- Connects the 24 V, 0.27 A brake inside a servo motor to its cable.
- Datum: centre of the housing's connector face; x across, y rearward, z up.
- Housing: opening about 8 x 6.4 at the face, narrowing 3° a side.
- Two round pins, 0.6 across, at x = ±1.27: up to z = 4.5 for the plug, down to z = −9 into a socket whose mouth is at z = −6.4.
- Plug: its skirt slides over an outline of 9.4 x 7.8. Its nose needs a cell 7.6 x 5.4, centred on y = 0.2, and has a coding slot at x = −1.6 on the rear side. A plug of the same size for another circuit has that slot at x = +1.6 and must not go in.
- The plug's latch, 7 wide, catches on the front side between z = 1 and 2.6.
- 90 °C, watertight when mated; 20,000 a year.

The long pins must line up with a socket that nobody can see during assembly, so they are moulded in rather than pushed in. With 0.9 of floor above the face and a 1.6 foot below it, 2.5 mm of PBT-GF30 grips each pin.

The foot is 7.6 x 6. It centres the piece in the housing's opening and leaves between 0.1 and 0.2 all round for sealant. The wider body rests on the face.

The rim stands at 5.4, which keeps the pin tips 0.9 below it.

A rib 0.8 wide stands 0.7 into the cell at x = −1.6, over the cell's full depth. The wrong plug therefore stops at the rim.

Since the cell sits 0.2 rearward, the front wall is 1.4 thick. The latch recess takes 0.3 of that and leaves 1.1, against 1.0 in the plain wall opposite.

The model, in build123d:

```python
"""Brake receptacle."""

import math
from build123d import *

DRAFT, SHELL_DRAFT = 1, 0.5  # mouldings; thin walls and seats
TIP = 0.4
SIGNAL_SIZE = (9.4, 7.8)
SIGNAL_H = 5.4
SIGNAL_CELL = (7.6, 5.4)
SIGNAL_CORNER, CELL_CORNER, CELL_SHIFT = 0.5, 0.3, 0.2
SIGNAL_FOOT, FOOT_CORNER, SIGNAL_SUNK, SIGNAL_FLOOR = (7.6, 6), 1, 1.6, 0.9
LATCH_RECESS = (7, 1.6, 0.3)
PIN_D = 0.6
PIN_TOP = 4.5
BRAKE_PIN_PITCH, BRAKE_PIN_END = 2.54, -9  # the brake's two pins reach down into its socket
CODING_RIB, CODING_AT = (0.8, 0.7), 1.6  # on one side in the encoder's receptacle and on the other in the brake's, so the plugs can't be swapped


def half_section(points):
    """What a revolve about z needs, from (diameter, z) corners."""
    with BuildSketch(Plane.XZ) as section:
        Polygon(*[(d / 2, z) for d, z in points], align=None)
    return section.sketch


def drafted(plane, size, corner, height, draft, grow=0):
    """A rounded block that narrows from its plane toward height, which may be negative."""
    with BuildPart() as block:
        with BuildSketch(plane):
            RectangleRounded(size[0] + 2 * grow, size[1] + 2 * grow, corner + grow)
        extrude(amount=abs(height), dir=plane.z_dir * math.copysign(1, height), taper=draft)
    return block.part


BRAKE_PIN_PLACES = [Pos(side * BRAKE_PIN_PITCH / 2, 0, 0) for side in (-1, 1)]


def round_pin(end):
    with BuildPart() as pin:
        revolve(half_section([(0, end), (PIN_D / 2, end), (PIN_D, end + TIP), (PIN_D, PIN_TOP - TIP), (PIN_D / 2, PIN_TOP), (0, PIN_TOP)]), Axis.Z)
    return pin.part


def make_brake_pin():
    return round_pin(BRAKE_PIN_END)


def coded_shell(rib_x):
    with BuildPart() as shell:
        add(drafted(Plane.XY, SIGNAL_SIZE, SIGNAL_CORNER, SIGNAL_H, SHELL_DRAFT))
        add(drafted(Plane.XY, SIGNAL_FOOT, FOOT_CORNER, -SIGNAL_SUNK, DRAFT))
        add(drafted(Plane((0, CELL_SHIFT, SIGNAL_H)), SIGNAL_CELL, CELL_CORNER, SIGNAL_FLOOR - SIGNAL_H, SHELL_DRAFT), mode=Mode.SUBTRACT)
        with BuildSketch(Plane((rib_x, CELL_SHIFT + SIGNAL_CELL[1] / 2, SIGNAL_FLOOR))):
            Rectangle(CODING_RIB[0], 2 * CODING_RIB[1])
        extrude(amount=SIGNAL_H - SIGNAL_FLOOR, taper=SHELL_DRAFT)
        with Locations((0, -SIGNAL_SIZE[1] / 2, SIGNAL_H / 3)):  # the plug's latch catches here
            Box(LATCH_RECESS[0], 2 * LATCH_RECESS[2], LATCH_RECESS[1], mode=Mode.SUBTRACT)
    return shell.part


with BuildPart() as receptacle:
    add(coded_shell(-CODING_AT))
    with Locations(*BRAKE_PIN_PLACES):
        add(make_brake_pin(), mode=Mode.SUBTRACT)

result = receptacle.part
```
